Needed: 12,000 a year of the part that closes the rear of a servo motor's frame, holds the rear bearing and carries the encoder. Datum: the frame's rear face, z = 0, plus toward the load, y up.
- Frame: 100 square outside, its corners cut away beyond 34 from both centrelines, down to a barrel 99 across; bore 89 H7; four M5 threads on a 106 circle from 56.5°; 3 mm dowel at (18, 46.5).
- Bearing 40 x 12, from z = 6 to -6, free to slide, with a wave washer 1.5 high behind it; 500 N across.
- Shaft behind the bearing: 15 mm.
- Windings: a ring between radii 24.4 and 40 that reaches z = -1, its links z = -3.35. An insulating cup about 1 thick goes between.
- Encoder: two M3 on a 69 circle at 155° and 335°, on a face at z = -9.
- Cover, on the same face: four M4 on a 105 circle from 33°, 3 mm dowels on a 90 circle at 0° and 170°, and a wire duct 40 wide, 64 above the axis, to close.
- IP67, 100 °C.

The windings stick out past the frame, and the bearing has to sit inside their ring. That makes the part a trough: a hub 45 across in the middle, a spigot outside, and a floor at z = -4.5 that leaves room for the cup. A380 die casting gives this shape directly; the spigot, bearing bore and faces are then turned.

The bore runs 1.5 mm deeper than the bearing, for the washer. A boss 1.8 high on the back thickens the floor there, which would otherwise be 1.5 mm.

The plate is 4 mm thick where the M5 heads sit, and steps to 9 for the cover's joint. The heads lie in the corners of that step, outside the seal. Pockets thin the rim between the screw bosses, inside a 2.8 mm sealing land. A tower 40 wide rises to close the wire duct. The spigot is 89.02, a transition fit, because it keeps the two bearings in line.

The part in build123d (millimetres):

```python
"""Rear bracket. The part's z = 0 is the frame's rear face; FRAME_REAR, BRACKET_REAR and REAR_BEARING_AT count from the motor's flange face, 99 in front of it."""

import math
from functools import cache
from build123d import *

FRAME_REAR = -99
BRACKET_REAR = -108
REAR_BEARING_AT = -93  # front face
DRAFT = 1.5
PIN_DRAFT = 2.5
CORE_DRAFT = 3
POCKET_DRAFT = 4
STEP_LEAN = 0.2  # draft of a short step, in mm
CAST_FILLET = 0.7
STOCK, PIN_STOCK = 0.5, 0.1  # on every cast face that is machined, and on a small cored hole's mouth
LEAD_IN, EDGE = 0.5, 0.3
BLEND = 2.5  # corners of the notches and lugs, on frame, brackets and cover
TAP_DRILL = {3: 2.5, 4: 3.3, 5: 4.2, 8: 6.8}
CLEARANCE = {3: 3.4, 4: 4.5, 5: 5.5}
DRILL_POINT = 140
DOWEL_D = 3
DOWEL_HOLE_DEPTH = 5
DOWEL_SLIP_D = 3.2
CLOCK_DOWEL = (18, 46.5)  # clocks each bracket on the frame
FLANGE = 100
TIE_PCD = 106
TIE_ANGLE = 56.5
SPIGOT_LENGTH, SPIGOT_WALL = 5, 2.7
REAR_SPIGOT_FIT = 0.02
RING_GROOVE_W = 2
RING_GROOVE_DEPTH = 1.2
RING_GROOVE_AT = 1.2
BARREL_D = 99
NOTCH = 34
REAR_SEAT_D = 89
REAR_PLATE = 4
REAR_DEPTH = FRAME_REAR - BRACKET_REAR
STEP_D, LUG_END = 96.6, 22
TOWER_W, TOWER_LOW, TOWER_HIGH, TOWER_CORNER = 40, 62, 64, 2
SEAL_LAND, CORED_FROM_D, CORED_CORNER, DISH_FLOOR_D, DISH_KNEE = 2.8, 83, 1.5, 75, -1
DOWEL_BOSS_D, DOWEL_BOSS_TIE, SCREW_BOSS = 6.6, 4, 10
REAR_WEB, REAR_HUB_D, SHAFT_HOLE_D = 4.5, 45, 15.6
WASHER_ROOM = 1.5
REAR_BOSS_D, REAR_BOSS_H = 46, 1.8  # backs the floor of the bearing's bore
COVER_PCD, COVER_ANGLE = 105, 33
COVER_DOWEL_PCD, COVER_DOWEL_ANGLES = 90, (0, 170)  # not opposite, so that the cover fits one way only
REAR_BEARING = (17, 40, 12)
HOUSING_FIT = 0.01
FOOT_PCD = 69
FOOT_ANGLE = 25


def polar(radius, angle):
    return radius * math.cos(math.radians(angle)), radius * math.sin(math.radians(angle))


def circle_of(pcd, count, start=0):
    return [polar(pcd / 2, start + k * 360 / count) for k in range(count)]


def lean(height, angle=DRAFT):
    return height * math.tan(math.radians(angle))


def point_of(d):
    return d / 2 / math.tan(math.radians(DRILL_POINT / 2))


TIE_HOLES = circle_of(TIE_PCD, 4, TIE_ANGLE)
COVER_HOLES = circle_of(COVER_PCD, 4, COVER_ANGLE)
COVER_DOWELS = [polar(COVER_DOWEL_PCD / 2, angle) for angle in COVER_DOWEL_ANGLES]
FOOT_HOLES = circle_of(FOOT_PCD, 2, FOOT_ANGLE)


def half_section(points, rounds=()):
    """A section through the axis from (radius, z) points; rounds are (radius, z, fillet)."""
    with BuildSketch(Plane.XZ) as section:
        with BuildLine():
            Polyline(*points, close=True)
        make_face()
        for r, z, radius in rounds:
            fillet(section.vertices().sort_by_distance((r, z, 0))[0], radius)
    return section.sketch


@cache
def drilled(d, depth, thread_d=0, thread=0):
    """A blind hole down from z = 0 that ends in the drill's point, with its thread if it has one."""
    mouth = [(thread_d / 2, 0), (thread_d / 2, -thread), (d / 2, -thread)] if thread else [(d / 2, 0)]
    with BuildPart() as hole:
        revolve(half_section([(0, 0), *mouth, (d / 2, -depth), (0, -depth - point_of(d))]), Axis.Z)
    return hole.part


def edges_at(builder, z):
    """The edges that lie flat at a height."""
    return builder.edges().filter_by(lambda edge: all(abs((edge @ t).Z - z) < 0.001 for t in (0, 0.5, 1)))


def under(points, z):
    """Places for holes that enter from below at height z."""
    return [Location((x, y, z), (180, 0, 0)) for x, y in points]


def spigot_profile(seat_d, fit, face, way):
    """A bracket's spigot from its shoulder to its end, with the O-ring's groove and a lead-in."""
    r, floor = (seat_d + fit) / 2, seat_d / 2 - RING_GROOVE_DEPTH
    steps = [(r, 0), (r, RING_GROOVE_AT), (floor, RING_GROOVE_AT), (floor, RING_GROOVE_AT + RING_GROOVE_W), (r, RING_GROOVE_AT + RING_GROOVE_W), (r, SPIGOT_LENGTH - LEAD_IN), (r - LEAD_IN, SPIGOT_LENGTH)]
    return [(radius, face + way * z) for radius, z in steps]


def on_circle(vertex, d):
    return abs(math.hypot(vertex.X, vertex.Y) - d / 2) < 0.001


def tower_root(outline, width):
    """The inside corner between a tower and the lug beside it."""
    return outline.vertices().sort_by_distance((-width / 2, FLANGE / 2, 0))[0]


def lugged_outline(tower, inset=0, width=TOWER_W):
    """The joint between rear bracket and cover: a circle with four screw lugs and the tower."""
    with BuildSketch() as outline:
        Circle(STEP_D / 2 - inset)
        with PolarLocations(0, 4):
            with Locations((FLANGE / 4, (NOTCH - LUG_END) / 2)):
                RectangleRounded(FLANGE / 2 - 2 * inset, NOTCH + LUG_END - 2 * inset, CORED_CORNER if inset else BLEND)
        with Locations((0, tower / 2)):
            RectangleRounded(width - 2 * inset, tower - 2 * inset, TOWER_CORNER)
        if not inset:
            fillet([*outline.vertices().filter_by(lambda v: on_circle(v, STEP_D)), tower_root(outline, width)], BLEND)
    return outline.sketch


def notched_outline(tower=0):
    """Where a bracket meets the frame: the square with its corners notched down to the barrel."""
    with BuildSketch() as outline:
        RectangleRounded(FLANGE, 2 * NOTCH, BLEND)
        RectangleRounded(2 * NOTCH, FLANGE, BLEND)
        Circle(BARREL_D / 2)
        fillet(outline.vertices().filter_by(lambda v: on_circle(v, BARREL_D)), BLEND)
        if tower:
            with Locations((0, tower / 2)):
                RectangleRounded(TOWER_W, tower, TOWER_CORNER)
            fillet(outline.vertices().filter_by(lambda v: abs(abs(v.X) - TOWER_W / 2) + abs(v.Y - FLANGE / 2) < 0.001), TOWER_CORNER)
    return outline.sketch


def core_pin(d, top, bottom):
    """A cored hole that is d across at its mouth."""
    narrow = d / 2 - lean(abs(top - bottom), PIN_DRAFT)
    with BuildPart() as pin:
        revolve(half_section([(0, top), (d / 2, top), (narrow, bottom), (0, bottom)]), Axis.Z)
    return pin.part


REAR_HUB_END = REAR_BEARING_AT - FRAME_REAR
REAR_FLOOR = REAR_HUB_END - REAR_BEARING[2] - WASHER_ROOM
REAR_SEAT_R = (REAR_BEARING[1] + HOUSING_FIT) / 2
REAR_BOSS_END = -REAR_DEPTH - REAR_BOSS_H
REAR_BORE_PROFILE = [(REAR_SEAT_R + LEAD_IN, REAR_HUB_END), (REAR_SEAT_R, REAR_HUB_END - LEAD_IN), (REAR_SEAT_R, REAR_FLOOR), (SHAFT_HOLE_D / 2, REAR_FLOOR), (SHAFT_HOLE_D / 2, REAR_BOSS_END)]
REAR_SWING = TOWER_HIGH + 5
REAR_FACE_PROFILE = [(REAR_BOSS_D / 2 - EDGE, REAR_BOSS_END), (REAR_BOSS_D / 2, REAR_BOSS_END + EDGE), (REAR_BOSS_D / 2, -REAR_DEPTH), (REAR_SWING, -REAR_DEPTH)]


def rear_coring(mouth, floor):
    """The pockets that thin the rim and the tower, inside the gasket's land and between the bosses."""
    with BuildPart() as pockets:
        with BuildSketch(Plane.XY.offset(mouth)):
            add(lugged_outline(TOWER_LOW, SEAL_LAND))
        extrude(amount=floor - mouth, taper=POCKET_DRAFT)
        with BuildSketch(Plane.XY.offset(floor)):
            Circle(CORED_FROM_D / 2)
        extrude(amount=mouth - floor, taper=POCKET_DRAFT, mode=Mode.SUBTRACT)
        with BuildSketch(Plane.XY.offset(floor)):
            with Locations(*COVER_HOLES):
                Circle(SCREW_BOSS / 2)
            with Locations(*[Location(p, angle) for p, angle in zip(COVER_DOWELS, COVER_DOWEL_ANGLES)]):
                Rectangle(2 * DOWEL_BOSS_D, DOWEL_BOSS_D)
            with Locations((CLOCK_DOWEL[0] + DOWEL_BOSS_TIE / 2, CLOCK_DOWEL[1])):
                SlotCenterToCenter(DOWEL_BOSS_TIE, DOWEL_BOSS_D)
        extrude(amount=mouth - floor, taper=POCKET_DRAFT, mode=Mode.SUBTRACT)
        fillet(edges_at(pockets, floor), CAST_FILLET)
    return pockets.part


def dish_section(top):
    """The trough for the rear end turns, between bearing hub and spigot, up to a height."""
    web, mouth, inner, outer = REAR_WEB - REAR_DEPTH, SPIGOT_LENGTH + STOCK, REAR_HUB_D / 2, REAR_SEAT_D / 2 - SPIGOT_WALL
    corners = [(inner + lean(mouth - web, CORE_DRAFT), web), (DISH_FLOOR_D / 2, web), (outer - lean(mouth - DISH_KNEE, CORE_DRAFT), DISH_KNEE)]
    flare = lean(top - mouth, CORE_DRAFT)
    return half_section([(inner - flare, top), *corners, (outer + flare, top)], [(*p, 3 * CAST_FILLET) for p in corners])


@cache
def rear_bracket_casting():
    back, hub_end, spigot_end = -REAR_DEPTH - STOCK, REAR_HUB_END + STOCK, SPIGOT_LENGTH + STOCK
    spigot_r, bore_r = REAR_SEAT_D / 2 + STOCK, REAR_BEARING[1] / 2 - STOCK
    with BuildPart() as casting:
        with BuildSketch(Plane.XY.offset(-REAR_PLATE)):
            add(notched_outline(TOWER_LOW))
        extrude(amount=REAR_PLATE + STOCK, taper=DRAFT)
        with BuildSketch(Plane.XY.offset(-REAR_PLATE)):
            add(lugged_outline(TOWER_HIGH))
        extrude(amount=back + REAR_PLATE, taper=DRAFT)
        # spigot, bearing hub, the dish for the end turns and the boss behind the bearing
        root, hub = (spigot_r + lean(SPIGOT_LENGTH), STOCK), [(REAR_HUB_D / 2, spigot_end), (REAR_HUB_D / 2 - lean(hub_end - spigot_end, CORE_DRAFT), hub_end), (0, hub_end)]
        revolve(half_section([(0, 0), (STEP_D / 2, 0), (STEP_D / 2, STOCK), root, (spigot_r, spigot_end), *hub], [(*root, CAST_FILLET)]), Axis.Z)
        revolve(dish_section(spigot_end), Axis.Z, mode=Mode.SUBTRACT)
        with BuildSketch(Plane.XY.offset(back)):
            Circle(REAR_BOSS_D / 2 + 1.2 * STOCK)
        extrude(amount=-REAR_BOSS_H, taper=CORE_DRAFT)
        hole, corner = SHAFT_HOLE_D / 2 - STOCK, (bore_r - 2 * STEP_LEAN, REAR_FLOOR + STOCK)
        core = [(bore_r + STEP_LEAN, hub_end), corner, (hole, corner[1]), (hole - STEP_LEAN, REAR_BOSS_END - STOCK)]
        revolve(half_section([(0, hub_end), *core, (0, REAR_BOSS_END - STOCK)], [(*corner, CAST_FILLET)]), Axis.Z, mode=Mode.SUBTRACT)
        add(rear_coring(back, 1 - REAR_PLATE), mode=Mode.SUBTRACT)
        with Locations(*COVER_HOLES):
            add(core_pin(TAP_DRILL[4] - PIN_STOCK, back, -1.5), mode=Mode.SUBTRACT)
    return casting.part


spigot = spigot_profile(REAR_SEAT_D, REAR_SPIGOT_FIT, 0, 1)
hub_r = REAR_HUB_D / 2 + 2
with BuildPart() as bracket:
    add(rear_bracket_casting())
    # turned faces, spigot, bearing seat and boss
    revolve(half_section([(REAR_SWING, 0), *spigot, (hub_r, SPIGOT_LENGTH), (hub_r, REAR_HUB_END), *REAR_BORE_PROFILE, *REAR_FACE_PROFILE]), Axis.Z, mode=Mode.INTERSECT)
    with Locations(*TIE_HOLES):
        Hole(CLEARANCE[5] / 2)
    with Locations(*COVER_HOLES):
        Hole(4 / 2)
    with Locations(*[(-x, y) for x, y in FOOT_HOLES]):
        Hole(3 / 2)
    with Locations(*under(COVER_DOWELS, -REAR_DEPTH)):
        add(drilled(DOWEL_D, DOWEL_HOLE_DEPTH), mode=Mode.SUBTRACT)
    with Locations(CLOCK_DOWEL):
        add(drilled(DOWEL_SLIP_D, DOWEL_HOLE_DEPTH), mode=Mode.SUBTRACT)

result = bracket.part
```
